This base belongs to an octagonal television that weighs 5.2 kg in all, and must keep it upright at a 10 degree tilt; its centre of mass is at most 220 mm above the table and at least 50 mm behind the cabinet's face. The cabinet's flat underside is 135 mm wide, between two rims that hang 3 mm lower and whose inner sides lie 3 and 137 mm behind the face. From the face's centre line (sideways, back), 4 mm wood screws come down 10.5 mm into the base at (±36, 28) and (±20, 120). Pairs of 2 mm leads drop through the underside at (±40, 48) and (8, 104) and must run hidden between those points. Four feet, 23 mm across and 4 mm high, rounded 2 mm at the bottom edge, with 8 mm pegs 6 mm long, go underneath; 300 bases are made a year.

The base is 18 mm plywood, 171 by 165 mm, routed and painted. The feet sit at its corners, 146 mm apart sideways and 140 mm front to back. The front pair reaches about 11 mm ahead of the cabinet's face, so the set tips only at about atan(61 / 220) = 15 degrees.

A pad of 132 by 130 mm rises between the two rims and carries the cabinet alone. The ledge round it is 4 mm lower, so the rims hang 1 mm clear and the cabinet cannot rock on them.

A T-shaped groove in the pad, 6 mm wide and 5 mm deep, takes two leads anywhere along it. Screw pilots are 14 mm deep and leave 4 mm of wood below. The peg holes are 7 mm deep, so the feet seat on their shoulders. The edge has a cove, a rounded nose and a recessed band.

The model, in FreeCAD:

```python
"""Plinth. The origin is the middle of its underside, PLINTH_Y behind the cabinet's face; x runs to the right as seen from the front, y back and z up.

The places of the screws and ducts are measured from the cabinet's face, those of the feet from the origin.
"""

from math import sqrt

import FreeCAD as App
import Part
from FreeCAD import Vector

DEPTH = 140
RIM = 3  # the cabinet's rims are this thick and hang this far below its underside
WALL_L = DEPTH - 2 * RIM
PLINTH_W, PLINTH_L, PLINTH_T, PLINTH_Y = 171, 165, 18, 68.5
COVE_R, COVE_IN, NOSE_R = 6, 3.5, 3
BAND_H, BAND_IN, QUIRK_H, QUIRK_IN = 3, 1, 1.5, 2
PAD_W, PAD_L, RIM_GAP = 132, WALL_L - 4, 1  # the pad reaches up between the rims and holds them clear of the ledge
FEET = [(x, y) for x in (-73, 73) for y in (-70, 70)]
PEG_D = 8
PEG_HOLE_DEEP = 7
PLINTH_SCREWS = [(way * x, y) for x, y in ((36, 28), (20, 120)) for way in (-1, 1)]
PLINTH_PILOT_DEEP = 14
PILOT_4 = 2.8
DUCT_W, DUCT_DEEP, DUCT_Y = 6, 5, 48  # the leads run under the cabinet, in a groove of the plinth
DUCT_IN, DUCT_SWITCH, DUCT_LAMP = [(-40, DUCT_Y), (40, DUCT_Y), (8, 104)]
DUCTS = [(DUCT_IN, DUCT_SWITCH), ((DUCT_LAMP[0], DUCT_Y), DUCT_LAMP)]


def plinth_section(width):
    edge, ledge, shelf = width / 2, PLINTH_T - RIM - RIM_GAP, PLINTH_T - RIM - COVE_R
    cove_end = edge - COVE_IN - sqrt(COVE_R**2 - RIM_GAP**2)
    nose_start = Vector(edge, 0, shelf - NOSE_R)
    nose_mid = Vector(edge - NOSE_R + NOSE_R * sqrt(0.5), 0, shelf - NOSE_R + NOSE_R * sqrt(0.5))
    nose_end = Vector(edge - NOSE_R, 0, shelf)
    cove_start = Vector(edge - COVE_IN, 0, shelf)
    cove_mid = Vector(edge - COVE_IN - COVE_R * sqrt(0.5), 0, shelf + COVE_R - COVE_R * sqrt(0.5))
    cove_top = Vector(cove_end, 0, ledge)
    half = Part.makePolygon([
        Vector(0, 0, 0),
        Vector(edge - BAND_IN, 0, 0),
        Vector(edge - BAND_IN, 0, BAND_H),
        Vector(edge - QUIRK_IN, 0, BAND_H),
        Vector(edge - QUIRK_IN, 0, BAND_H + QUIRK_H),
        Vector(edge, 0, BAND_H + QUIRK_H),
        nose_start,
    ]).Edges
    half += [
        Part.Arc(nose_start, nose_mid, nose_end).toShape(),
        Part.LineSegment(nose_end, cove_start).toShape(),
        Part.Arc(cove_start, cove_mid, cove_top).toShape(),
        Part.LineSegment(cove_top, Vector(0, 0, ledge)).toShape(),
    ]
    other_half = [e.mirror(Vector(0, 0, 0), Vector(1, 0, 0)) for e in reversed(half)]
    return Part.Face(Part.Wire(half + other_half))


def slot(start, end, width, height):
    along = (end - start).normalize() * (width / 2)
    side = Vector(-along.y, along.x, 0)
    outline = Part.Wire([
        Part.LineSegment(start - side, end - side).toShape(),
        Part.Arc(end - side, end + along, end + side).toShape(),
        Part.LineSegment(end + side, start + side).toShape(),
        Part.Arc(start + side, start - along, start - side).toShape(),
    ])
    return Part.Face(outline).extrude(Vector(0, 0, height))


front = plinth_section(PLINTH_W).translated(Vector(0, -PLINTH_L, 0))
side = plinth_section(PLINTH_L).rotated(Vector(0, 0, 0), Vector(0, 0, 1), 90).translated(Vector(-PLINTH_W, 0, 0))
plinth = front.extrude(Vector(0, 2 * PLINTH_L, 0))
plinth = plinth.common(side.extrude(Vector(2 * PLINTH_W, 0, 0)))
pad_y = DEPTH / 2 - PLINTH_Y
plinth = plinth.fuse(Part.makeBox(PAD_W, PAD_L, PLINTH_T, Vector(-PAD_W / 2, pad_y - PAD_L / 2, 0)))
plinth = plinth.removeSplitter()

for x, y in PLINTH_SCREWS:
    pilot_base = Vector(x, y - PLINTH_Y, PLINTH_T - PLINTH_PILOT_DEEP)
    plinth = plinth.cut(Part.makeCylinder(PILOT_4 / 2, PLINTH_PILOT_DEEP, pilot_base))
for (x0, y0), (x1, y1) in DUCTS:
    start = Vector(x0, y0 - PLINTH_Y, PLINTH_T - DUCT_DEEP)
    end = Vector(x1, y1 - PLINTH_Y, PLINTH_T - DUCT_DEEP)
    plinth = plinth.cut(slot(start, end, DUCT_W, DUCT_DEEP))
for x, y in FEET:
    plinth = plinth.cut(Part.makeCylinder(PEG_D / 2, PEG_HOLE_DEEP, Vector(x, y, 0)))

result = plinth.removeSplitter()
Part.show(result)
```
